Stacked 140 mm high, this sheet forms the iron core of a two-phase stepper motor of 1.8° a step, and 837,000 are needed a year. From the motor's axis outward it faces a 71.75 mm rotor with 50 teeth, each 1.9 mm wide, that can run 0.11 mm off centre, carries eight coils of 30 turns of 1.06 mm wire, and takes two 3.7 mm insulator pegs on a 110 mm circle, at top and bottom. The stack is shrunk into a 126 H6 steel tube, in which six M4 screws run along a 120 mm circle from 30° off the top and a 2.5 mm pin reaches in to 59.9 mm radius at the bottom; the field alternates at up to 333 Hz.

At this number a stamping die pays, and 0.5 mm M400-50A keeps eddy currents down at 333 Hz. Eight half-sheared pegs, 3 mm across, lock each sheet to the next, so the stack leaves the die as one piece. Its rim and bore are then ground together.

The bore is 72 mm: a gap of 0.125 mm, just over the rotor's 0.11 mm of error. Eight poles at 45° lie 6.25 tooth pitches apart, which puts the two phases a quarter pitch out of step. Each pole has six teeth of 1.9 mm, 11.4 mm in all, on a 16 mm stem, so the teeth fill with flux before the stem does.

The rim is 126.09 mm for the shrink fit. Grooves 4.8 mm wide let the screws pass, and a 2.7 mm notch takes the pin. The yoke is 9 mm thick at the slot corners, but four of the grooves narrow it to 5.6 mm, about half the width of a pole's teeth.

CAD program (FreeCAD, mm):

```python
"""Stator lamination, with the motor's axis along Z and its top at +X."""

from math import cos, radians, sin, tan

import FreeCAD as App
import Part
from FreeCAD import Vector

FRAME = 132  # outside diameter of the steel tube
AXIS = FRAME / 2  # the tube's outer radius, from which the pin reaches in
DOWEL_L = 6
NOTCH_W = 2.7
NOTCH_AT = AXIS - DOWEL_L
TIE_CIRCLE, TIES, TIE_START = 120, 6, 30
SHEET = 0.5
LOCK_D, LOCK_H = 3, 0.25  # half-sheared pegs; the end sheet of a pack has holes in their place
SEAT_D, STATOR_SHRINK, STATOR_BORE = 126, 0.09, 72
STATOR_D = SEAT_D + STATOR_SHRINK
POLES, POLE_W, POLE_TEETH, YOKE_IN = 8, 16, 6, 50  # the yoke is an octagon inside
SHOE_BACK, SLOT_MOUTH, SLOT_R = 40.5, 3.7, 1
HALF_POLE = 180 / POLES
GROOVE_W, PEG_CIRCLE, PEG_HOLE, STATOR_LOCK_CIRCLE = 4.8, 110, 4, 94
TEETH = 50
TOOTH_W = 1.9
TOOTH_DEPTH = 2
TOOTH_PITCH = 360 / TEETH
GAP_W = round(radians(TOOTH_PITCH) * STATOR_BORE / 2 - TOOTH_W, 2)
Z = Vector(0, 0, 1)


def polar(r, angle):
    return (r * cos(radians(angle)), r * sin(radians(angle)))


def slot_corners(inset=0):
    """One side of a winding slot that lies along X: shoe corner, yoke corner and apex."""
    c, s = polar(1, HALF_POLE)
    side, back, yoke = POLE_W / 2 + inset, SHOE_BACK + inset, YOKE_IN - inset
    return [(back, (back * s - side) / c), (yoke * c + side * s, yoke * s - side * c), (yoke / c, 0)]


def slot_outline(inset=0, mouth=SLOT_MOUTH):
    """A winding slot with its mouth, as (x, y, corner radius)."""
    shoe, yoke, apex = slot_corners(inset)
    side = [(STATOR_BORE / 2 - 2, mouth / 2, 0), (shoe[0], mouth / 2, 0.4), (*shoe, SLOT_R), (*yoke, SLOT_R)]
    return side + [(*apex, SLOT_R)] + [(x, -y, r) for x, y, r in reversed(side)]


def rounded_outline(corners):
    points = [Vector(x, y, 0) for x, y, r in corners]
    starts, ends, arcs = [], [], []
    for i, (x, y, r) in enumerate(corners):
        p = points[i]
        if not r:
            starts.append(p)
            ends.append(p)
            arcs.append(None)
            continue
        u = (points[i - 1] - p).normalize()
        v = (points[(i + 1) % len(points)] - p).normalize()
        half = u.getAngle(v) / 2
        middle = p + (u + v).normalize() * (r / sin(half) - r)
        start, end = p + u * (r / tan(half)), p + v * (r / tan(half))
        starts.append(start)
        ends.append(end)
        arcs.append(Part.Arc(start, middle, end).toShape())
    edges = []
    for i, arc in enumerate(arcs):
        if arc:
            edges.append(arc)
        edges.append(Part.LineSegment(ends[i], starts[(i + 1) % len(starts)]).toShape())
    return Part.Face(Part.Wire(edges))


def disc(d, x=0):
    return Part.Face(Part.Wire(Part.makeCircle(d / 2, Vector(x, 0, 0))))


def round_slot(x, length, width):
    """A slot along X about (x, 0), with its length from centre to centre."""
    x1, x2, r = x - length / 2, x + length / 2, width / 2
    a, b, c, d = Vector(x1, -r, 0), Vector(x2, -r, 0), Vector(x2, r, 0), Vector(x1, r, 0)
    return Part.Face(Part.Wire([
        Part.LineSegment(a, b).toShape(),
        Part.Arc(b, Vector(x2 + r, 0, 0), c).toShape(),
        Part.LineSegment(c, d).toShape(),
        Part.Arc(d, Vector(x1 - r, 0, 0), a).toShape(),
    ]))


def turned(shape, angle):
    return shape.rotated(Vector(0, 0, 0), Z, angle)


def gap_angles():
    """Where the gaps between the small teeth of the stator's poles lie."""
    return [2 * HALF_POLE * pole + TOOTH_PITCH * (k - (POLE_TEETH - 2) / 2) for pole in range(POLES) for k in range(POLE_TEETH - 1)]


STATOR_LOCKS_AT = [polar(STATOR_LOCK_CIRCLE / 2, 2 * HALF_POLE * k) for k in range(POLES)]


def stator_outline():
    slot = rounded_outline(slot_outline())
    gap = round_slot(STATOR_BORE / 2 - TOOTH_DEPTH / 2, 3 * TOOTH_DEPTH - GAP_W, GAP_W)
    groove = round_slot(TIE_CIRCLE / 2 + GROOVE_W / 2, GROOVE_W, GROOVE_W)
    cuts = [disc(STATOR_BORE)]
    cuts += [turned(slot, HALF_POLE + 2 * HALF_POLE * k) for k in range(POLES)]
    cuts += [turned(gap, a) for a in gap_angles()]
    cuts += [turned(groove, TIE_START + 360 / TIES * k) for k in range(TIES)]
    cuts.append(round_slot(-NOTCH_AT - DOWEL_L / 2, DOWEL_L, NOTCH_W))
    cuts += [disc(PEG_HOLE, x) for x in (PEG_CIRCLE / 2, -PEG_CIRCLE / 2)]
    # the rim's seam falls in a tie groove
    return turned(disc(STATOR_D), TIE_START).cut(cuts).Faces[0]


outline = stator_outline()
locks = STATOR_LOCKS_AT
end = False

sheet = outline.extrude(Vector(0, 0, SHEET))
sheet = sheet.cut([Part.makeCylinder(LOCK_D / 2, SHEET if end else LOCK_H, Vector(x, y, 0)) for x, y in locks])
if not end:
    sheet = sheet.fuse([Part.makeCylinder(LOCK_D / 2, LOCK_H, Vector(x, y, SHEET)) for x, y in locks])

result = sheet
Part.show(result)
```
